- The upright hinge barrel in the head of a pane-lifting boom. The pane's frame swings about it, 90° to each side, by hand.
- Datum: the swing axis.
- A 25 mm pin turns in two flanged bronze bushes: 32 mm seats, 28 mm long, flanges 2 mm thick.
- The pin is held by two lugs with 144.6 mm between their inner faces.
- Two upright head plates, inner faces 44.45 mm apart, hold the barrel between them. Their front edges stand 5 mm ahead of the axis.
- Load: 3.9 kN downward, 301 mm ahead of the axis.
- Worked in rain and dust; it must be possible to renew the grease without taking the joint apart.
- 40 a year.

The pane hangs well ahead of the axis, so the joint mainly resists a tilting moment: 3.9 x 0.301 = 1.18 kN m. The further apart the bushes, the lighter their load. I use nearly all the room between the lugs. A 140 mm sleeve with two 2 mm flanges leaves 0.6 mm of end play.

The bushes' middles are then 112 mm apart and each takes 10.5 kN, or 15 MPa on a 25 x 28 mm bearing. Greased bronze stands that at hand speed.

I turn the sleeve from S355, since it is welded between the head plates. At 44.4 mm outside it just slips into their gap, and the 32 mm bore leaves a wall of 6.2 mm. The heat of welding pulls a finished bore out of true, so I turn it to 31 mm first and bore it to 32 mm once the sleeve is welded in. It runs straight through and is bored in one pass, so both seats share one axis. Between the bushes 84 mm stay free as a grease store. One hole for an M6 nipple at mid-length fills it and feeds both bushes. The head plates cover both sides of the sleeve, so it is welded in with this hole 45° off straight ahead, where the nipple stays clear of them.

CAD program (FreeCAD, mm):

```python
"""Swing sleeve."""

import FreeCAD as App
import Part
from FreeCAD import Vector

LEAD = 0.8  # lead-in chamfer
Y = Vector(0, 1, 0)
TILT_SEAT = 32
SWING_LOW = -82
SWING_TOP = 58
SWING_SLEEVE_D = 44.4


def sleeve(od, bore, length, lead=LEAD):
    base = Vector(0, 0, -length / 2)
    tube = Part.makeCylinder(od / 2, length, base).cut(Part.makeCylinder(bore / 2, length, base))
    rims = [e for e in tube.Edges if isinstance(e.Curve, Part.Circle)]
    return tube.makeChamfer(lead, rims)


od = SWING_SLEEVE_D
bore = TILT_SEAT
length = SWING_TOP - SWING_LOW
nipple = 0

blank = sleeve(od, bore, length)
result = blank.cut(Part.makeCylinder(6 / 2, od, Vector(0, 0, nipple), Y))
Part.show(result)
```
